At each end of a linear axis this block stops the carriage, and on one of the two axes it also ties beam, column and cover together; 480 a year cover both. It stands across a channel beam on two ledges, between walls 98 mm apart. From the ledges and the beam's centre plane, two polyurethane buffers with M4 studs sit at ±20 mm, 29 mm up, and catch a 21 kg carriage at 0.3 m/s. The beam has M4 threads at ±33 mm, which start 2 mm below the ledges, 6.75 mm in from its end where a column stands, and 8.25 mm on the other axis. The column's M4 screws arrive from outside at ±43 mm, 5 and 23 mm up, and the cover lies 42 mm up, held by M4 screws at ±43 mm.

Everything meets here at right angles, so a plain block is the shortest path for the force. It is milled from 6061-T6 bar, 97 mm wide, 42 mm high and 13.5 mm thick. That thickness brings its outer face flush with the beam's end, where the column bears on it.

The carriage brings ½ × 21 × 0.3² ≈ 0.95 J. If the buffers yield 2 mm, that is about 950 N, 29 mm above the foot. Tipping about the foot's edge, 6.75 mm from the screws, then loads each of the two M4 screws with about 2 kN. This is the block's weak point where no column backs it, and it needs a test.

These two screws go down through the full height, with their heads sunk 6 mm under the cover. The six cross holes are tapped right through, so buffers or column screws can enter from either face, and one block serves all four ends.

The model, in FreeCAD:

```python
"""End block. Carries the buffers at each end of a linear axis; where a column stands, it also takes the screws of column and cover.
Origin: level with the beam's underside, 20 below the ledges, in the beam's centre plane and the middle of the block's thickness; x runs along the beam."""

import FreeCAD as App
import Part
from FreeCAD import Vector

UP = Vector(0, 0, 1)
RIGHT = Vector(1, 0, 0)
PITCH = {2.5: 0.45, 3: 0.5, 4: 0.7, 5: 0.8, 6: 1, 8: 1.25}
CLEARANCE = {3: 3.4, 4: 4.5, 5: 5.5, 6: 6.6}
HEAD_ROOM = {3: 6.5, 4: 8, 5: 9.5, 6: 11}
SUNK = 6
POINT = 0.3  # height of a 118 degree drill's point, in diameters


def pair(a, b):
    return [(-a, b), (a, b)]


def yz(pattern, x):
    return [Vector(x, a, b) for a, b in pattern]


BEAM_W = 106
BEAM_WALL = 4
SHOULDER_TOP = 20
COVER_WEB = 3
COVER_TOP = 65
BUFFER_SPOTS = pair(20, 49)
END_BLOCK_T = 13.5
END_BLOCK_BOLT = 33
END_BLOCK_PORT = 43
END_BLOCK_ZS = (25, 43)


def slab(x0, x1, y0, y1, z0, z1):
    return Part.makeBox(x1 - x0, y1 - y0, z1 - z0, Vector(x0, y0, z0))


def drill(body, spots, way, d, depth):
    for spot in spots:
        body = body.cut(Part.makeCylinder(d / 2, depth, spot, -way))
    return body


def tap(body, spots, way, d, depth, through=False):
    """A thread; a blind one is drilled two pitches deeper."""
    body = drill(body, spots, way, d, depth)
    if not through:
        pitch = PITCH[d]
        core, deep = d - pitch, depth + 2 * pitch
        body = drill(body, [spot - way * depth for spot in spots], way, core, deep - depth)
        for spot in spots:
            body = body.cut(Part.makeCone(core / 2, 0, POINT * core, spot - way * deep, -way))
    return body


def counterbore(body, spots, way, screw, sunk, depth):
    body = drill(body, spots, way, CLEARANCE[screw], depth)
    return drill(body, spots, way, HEAD_ROOM[screw], sunk)


half, top = BEAM_W / 2 - BEAM_WALL - 0.5, COVER_TOP - COVER_WEB
block = slab(-END_BLOCK_T / 2, END_BLOCK_T / 2, -half, half, SHOULDER_TOP, top)
block = tap(block, yz([spot for z in END_BLOCK_ZS for spot in pair(END_BLOCK_PORT, z)] + BUFFER_SPOTS, END_BLOCK_T / 2), RIGHT, 4, END_BLOCK_T, through=True)
block = counterbore(block, [Vector(0, s * END_BLOCK_BOLT, top) for s in (-1, 1)], UP, 4, SUNK, top - SHOULDER_TOP)
block = tap(block, [Vector(0, s * END_BLOCK_PORT, top) for s in (-1, 1)], UP, 4, 9)

result = block.removeSplitter()
Part.show(result)
```
